Eight pads stand round a generator's 500 mm journal and keep the shaft centred. Your part is the face on which the journal runs.

Each pad's back is steel and covers 30° of the circle, 80 mm high. Its tinned inner face is bored to radius 252.12 about the shaft's axis. With the shaft centred, 0.12 mm must remain between journal and running face.

One pad may have to take the whole sideways load of 15 kN. The shaft turns clockwise seen from above, never the other way, at 600 r/min and up to 1,200 at runaway. The pad rocks a little on its back, so an oil wedge can form if oil gets in at the edge where the journal arrives.

If the two do touch, the journal must not be scored. Oil is at up to 55 °C, and the service life is 25 years. 400 a year.

A scored journal is far harder to mend than a worn pad, so the pad's face must be the softer of the two. It is a tin white metal, cast on to the tinned steel, which holds it over its whole area.

The journal's radius of 250 plus 0.12 sets the bore, and the back's 252.12 then leaves 2 of lining. The eight pads are clamped in a ring and bored together, so all of them share one radius.

At the edge where the journal arrives, the last 8 of the bore runs out straight, along its tangent. That opens the gap by 8²/(2·250) = 0.13, about as much again as the clearance, and draws oil in. The other edge has none, because the shaft never turns back.

Beyond the lead-in about 122 × 80 bears the load, so 15 kN on one pad makes 15,000/9,760 = 1.5 MPa.

CAD program (build123d, mm):

```python
"""Guide lining. The origin is on the shaft's axis, level with the pad's underside, and z points up. The journal comes on at +y, where the bore runs out along its tangent to lead the oil in."""

import math
from build123d import *

JOURNAL_R = 250
WHITE_METAL = 2  # tin babbitt as finished; it is cast thicker on the tinned steel of each pad, and is then machined
GUIDE_PLAY = 0.12
GUIDE_ARC = 30
GUIDE_H = 80
GUIDE_WEDGE_L = 8
GUIDE_BORE_R = JOURNAL_R + GUIDE_PLAY
GUIDE_WEDGE_A = GUIDE_ARC / 2 - math.degrees(GUIDE_WEDGE_L / GUIDE_BORE_R)


def upright(angle, r=0, z=0, side=0):
    """A place with x pointing outward and z up."""
    return Rot(0, 0, angle) * Pos(r, side, z)


def sector(outer, inner, arc, z=0):
    """Part of a ring, even about +x."""
    with BuildSketch(Plane.XY.offset(z)) as part:
        with BuildLine():
            rim = CenterArc((0, 0), outer, -arc / 2, arc)
            bore = CenterArc((0, 0), inner, -arc / 2, arc)
            Line(rim @ 0, bore @ 0)
            Line(rim @ 1, bore @ 1)
        make_face()
    return part.sketch


with BuildPart() as lining:
    extrude(sector(GUIDE_BORE_R + WHITE_METAL, GUIDE_BORE_R, GUIDE_ARC), amount=GUIDE_H, dir=(0, 0, 1))
    with Locations(upright(GUIDE_WEDGE_A, GUIDE_BORE_R)):
        Box(WHITE_METAL, GUIDE_H, GUIDE_H, align=(Align.MAX, Align.MIN, Align.MIN), mode=Mode.SUBTRACT)

result = lining.part
```
